Air for keeping a stove's door glass clear enters through a short slot above the door. Your part, inside the front wall, must spread it over the window's width and lay it on the glass from above.

Take the slot's centre on the wall's inner face as datum. The wall is 5 mm thick. The door opening is 406 mm wide and its top edge lies 31 mm below the datum. The glass shows 362 mm of width from 64 mm below the datum, with its inner face 18 mm in front of the wall's inner face. Two bosses, 18 mm across with M6 threads, stand 28 mm into the chamber at x ±168, level with the slot. Between them an air slide works within x ±149 and 16 mm up and down; its screw heads stand 25.4 mm off the wall.

The chamber side is in flame. 2,000 a year.

A shallow box, open toward the wall, does the spreading. Facing flame, it is grey iron, sand cast with its rim up so that it draws from the mould without a core.

The 5 mm back plate sits on the two bosses and clears the slide's screw heads by 2.6 mm. A rim about 6 mm thick runs round the top and the ends and stops 0.5 mm short of the wall, so the bosses and not the rim set the cover's position. Between the ends there is 368 mm, a little more than the glass.

Along the bottom a lip runs forward 38 mm, through the door opening, to 10 mm beyond the wall's inner face. Without it the air would drop behind the wall into the fire. Air passes over the lip through a gap of about 10 mm under the opening's edge, then turns down in front of it, 8 mm from the plane of the glass. Draft thins the lip from 6 to 4 mm.

The model, in FreeCAD:

```python
"""Airwash cover, drawn where it stands in the stove: Z is up and the stove's front faces -Y.
The datum, the slot's centre on the wall's inner face, is at (0, -195, 634.5)."""

import math
import FreeCAD as App
import Part
from FreeCAD import Vector

HALF_D = 200
WALL = 5
PLATE = 6
DRAFT = 1.5
WASH_Z = 634.5
COVER_HALF, COVER_FOOT, COVER_HEAD, COVER_IN, COVER_SCREW_X, COVER_LIP = 190, 588, 660, 33, 168, 38

PARTING_Y = COVER_IN - HALF_D
MID_Z = (COVER_FOOT + COVER_HEAD) / 2
HEIGHT = COVER_HEAD - COVER_FOOT
RIM = COVER_IN - WALL - 0.5
SLOPE = math.tan(math.radians(DRAFT))
CORNER = 8


def polygon_face(points):
    return Part.Face(Part.makePolygon(points + points[:1]))


def drafted(end_y):
    """Rounded rectangle on the parting plane, narrowing towards end_y."""
    inset = abs(end_y - PARTING_Y) * SLOPE
    core_x = COVER_HALF - CORNER
    core_z = HEIGHT / 2 - CORNER

    across = polygon_face(
        [
            Vector(-COVER_HALF, PARTING_Y, MID_Z - core_z),
            Vector(COVER_HALF, PARTING_Y, MID_Z - core_z),
            Vector(COVER_HALF - inset, end_y, MID_Z - core_z),
            Vector(-COVER_HALF + inset, end_y, MID_Z - core_z),
        ]
    ).extrude(Vector(0, 0, 2 * core_z))
    upright = polygon_face(
        [
            Vector(-core_x, PARTING_Y, COVER_FOOT),
            Vector(-core_x, PARTING_Y, COVER_HEAD),
            Vector(-core_x, end_y, COVER_HEAD - inset),
            Vector(-core_x, end_y, COVER_FOOT + inset),
        ]
    ).extrude(Vector(2 * core_x, 0, 0))

    # each corner is a quarter of a cone
    corners = []
    for sx in (-1, 1):
        for sz in (-1, 1):
            x, z = sx * core_x, MID_Z + sz * core_z
            profile = polygon_face(
                [
                    Vector(x, PARTING_Y, z),
                    Vector(x + sx * CORNER, PARTING_Y, z),
                    Vector(x + sx * (CORNER - inset), end_y, z),
                    Vector(x, end_y, z),
                ]
            )
            corners.append(profile.revolve(Vector(x, PARTING_Y, z), Vector(0, -sx * sz, 0), 90))

    return across.multiFuse([upright] + corners).removeSplitter()


# the plate and the block in front of it both narrow away from the parting plane
plate = drafted(PARTING_Y + WALL)
block = drafted(PARTING_Y - COVER_LIP)

# the pocket is widest at the rim and narrows down to the plate
pocket_x = COVER_HALF - PLATE
pocket_z = HEIGHT / 2 - PLATE
flare = RIM * SLOPE
pocket = Part.makeWedge(
    -pocket_x - flare, PARTING_Y - RIM, MID_Z - pocket_z - flare, MID_Z - pocket_z, -pocket_x,
    pocket_x + flare, PARTING_Y, MID_Z + pocket_z + flare, MID_Z + pocket_z, pocket_x,
)

# the lip reaches into the door's opening and lays the air on the glass
lip_top = COVER_FOOT + PLATE
above_lip = polygon_face(
    [
        Vector(-COVER_HALF - 1, PARTING_Y - RIM, lip_top - RIM * SLOPE),
        Vector(-COVER_HALF - 1, PARTING_Y - COVER_LIP - 1, lip_top - (COVER_LIP + 1) * SLOPE),
        Vector(-COVER_HALF - 1, PARTING_Y - COVER_LIP - 1, COVER_HEAD + 1),
        Vector(-COVER_HALF - 1, PARTING_Y - RIM, COVER_HEAD + 1),
    ]
).extrude(Vector(2 * (COVER_HALF + 1), 0, 0))

holes = [
    Part.makeCylinder(6.6 / 2, WALL + 2, Vector(x, PARTING_Y + WALL + 1, WASH_Z), Vector(0, -1, 0))
    for x in (-COVER_SCREW_X, COVER_SCREW_X)
]

result = plate.fuse(block.cut(pocket).cut(above_lip)).cut(holes).removeSplitter()
Part.show(result)
```
